The satellite antennas of a drone must stand clear above its propellers. Design the upright between the deck and the antenna head.

Heights are from the deck's top face. The foot has a 25.15 mm bore with a seat at 5 mm and a rim at 64 mm, and it clamps the upright there. An M4 screw enters from one side at 51 mm to fix the heading. The head has a spigot 22.7 mm in diameter and 12 mm long, and the antennas' carrier lies 4 mm above the upright's end. That carrier must be at least 310 mm and at most 450 mm up.

Head and antennas weigh about 0.15 kg. Two 3 mm leads run down inside. Blades pass 68 to 90 times a second, two to each turn of a rotor. One per aircraft, 30 a year.

A 25 x 1 mm tube in 6061-T6 fits the foot outside and the head inside, and leaves a free channel for the leads. It is stock, so the work is one saw length and one hole.

The length is 411 mm, which puts the antenna carrier 420 mm above the deck. A single 4.3 mm hole, 46 mm from the lower end, takes the heading screw. It goes through one wall only, so the mast can't be fitted half a turn out.

Strength is ample: a 20 N knock at the top gives 7.1 N m at the foot's rim, or 16 MPa. Vibration is less comfortable, and it sets the length. With 0.15 kg on top and a rigid foot, a tube of 342 mm would sway at about 85 Hz, inside the range of the blades. The real foot would lower that, but nothing shows that it would fall clear of 68 Hz. At 411 mm the carrier is still within its limit. On a rigid foot the mast then sways at about 61 Hz, below the blades, and the real foot only takes it further from them. It must also stay above the rotors' own 45 turns a second, so it must be measured on the first aircraft.

The model, in build123d:

```python
"""Mast. z = 0 is its lower end, which stands 5 mm above the deck's top face."""

from build123d import *

UP = (Align.CENTER, Align.CENTER, Align.MIN)
X = Vector(1, 0, 0)
CUT = Mode.SUBTRACT
CLEAR = {3: 3.2, 4: 4.3, 5: 5.3, 6: 6.4}
LEG_D = 25
TUBE_WALL = 1
MAST_LONG = 411  # on a rigid foot it sways at about 61 Hz, below the blades' 68
FOOT_FLANGE = (44, 5)
FOOT_HIGH = 64
COLLAR_HIGH = 26
LATCH_Z = FOOT_HIGH - COLLAR_HIGH / 2


def aim(at, way):
    return Plane(origin=at, z_dir=way).location


def peg(d, at, way, length, mode=Mode.ADD):
    """A cylinder from a point along a direction."""
    with Locations(aim(at, way)):
        Cylinder(d / 2, length, align=UP, mode=mode)


def tube(d, length, *cross_holes):
    with BuildPart() as part:
        with BuildSketch():
            Circle(d / 2)
            Circle(d / 2 - TUBE_WALL, mode=CUT)
        extrude(amount=length)
        for cross_hole in cross_holes:
            peg(*cross_hole, CUT)
    return part.part


result = tube(LEG_D, MAST_LONG, (CLEAR[4], (0, 0, LATCH_Z - FOOT_FLANGE[1]), X, LEG_D))
```
